We need a closure for the open bottom of a wind turbine's hollow steel foot, which houses switchgear. It keeps mice out, lets air in and lets condensation drain.

It fits against the underside of a flange with a 440 mm bore. The flange has six M6 threads on a 480 mm circle, the first on the +x axis. Take the flange's centre as datum. Two buried cables come up through glands: M25 at (-90, -36) and M20 at (-90, -90) mm. Their hexagons are 29 and 24 mm across flats.

Levelling washers leave a free circle of 644 mm, and the footing lies 55 mm below the flange. The only load is the glands and a light pull from the cables. It is damp down there all year. We build 300 a year.

The plate carries almost nothing, so 3 mm S235 is enough. It is a flat laser-cut disc, with every opening made in the same cut, then galvanised against the damp.

At 510 mm across it laps the flange by 35 mm all round the bore and leaves about 12 mm of metal outside each screw hole. The screw holes are 6.6 mm for M6. The gland holes are 25.4 and 20.4 mm, so the threads drop through and are held by lock nuts.

Twelve radial slots, 50 x 5 mm, give about 2,900 mm² for air and water. Their 5 mm width is what stops mice. They run from 155 to 205 mm radius: inside the flange's bore, so none is covered, and at least 35 mm clear of the gland holes. The cut edges are broken by 0.2 mm, because fitters handle the plate and zinc chips easily off a sharp laser-cut edge.

CAD program (CadQuery, mm):

```python
"""Floor plate. Shuts the stub from below against vermin."""

import cadquery as cq

FLANGE_BORE = 440
SHEET_BREAK = 0.2
FLOOR_D, FLOOR_T, FLOOR_PCD, FLOOR_SCREWS, FLOOR_GLANDS = 510, 3, 480, 6, {25: (-90, -36), 20: (-90, -90)}  # by thread: for the buried power and control cables
CLEAR = {5: 5.5, 6: 6.6, 8: 9, 10: 11, 12: 13.5, 16: 17.5, 20: 22, 24: 26, 30: 33}

part = (
    cq.Workplane("XY")
    .circle(FLOOR_D / 2)
    .polarArray(FLOOR_PCD / 2, 0, 360, FLOOR_SCREWS)
    .circle(CLEAR[6] / 2)  # screws
    .polarArray(FLANGE_BORE / 2 - 40, 0, 360, 12)
    .slot2D(50, 5)  # air in, water out
    .extrude(-FLOOR_T)
)
for d, spot in FLOOR_GLANDS.items():  # the buried cables' glands M25 and M20
    part = part.cut(cq.Workplane("XY").pushPoints([spot]).circle((d + 0.4) / 2).extrude(-FLOOR_T))

result = part.faces("|Z").edges().chamfer(SHEET_BREAK)
```
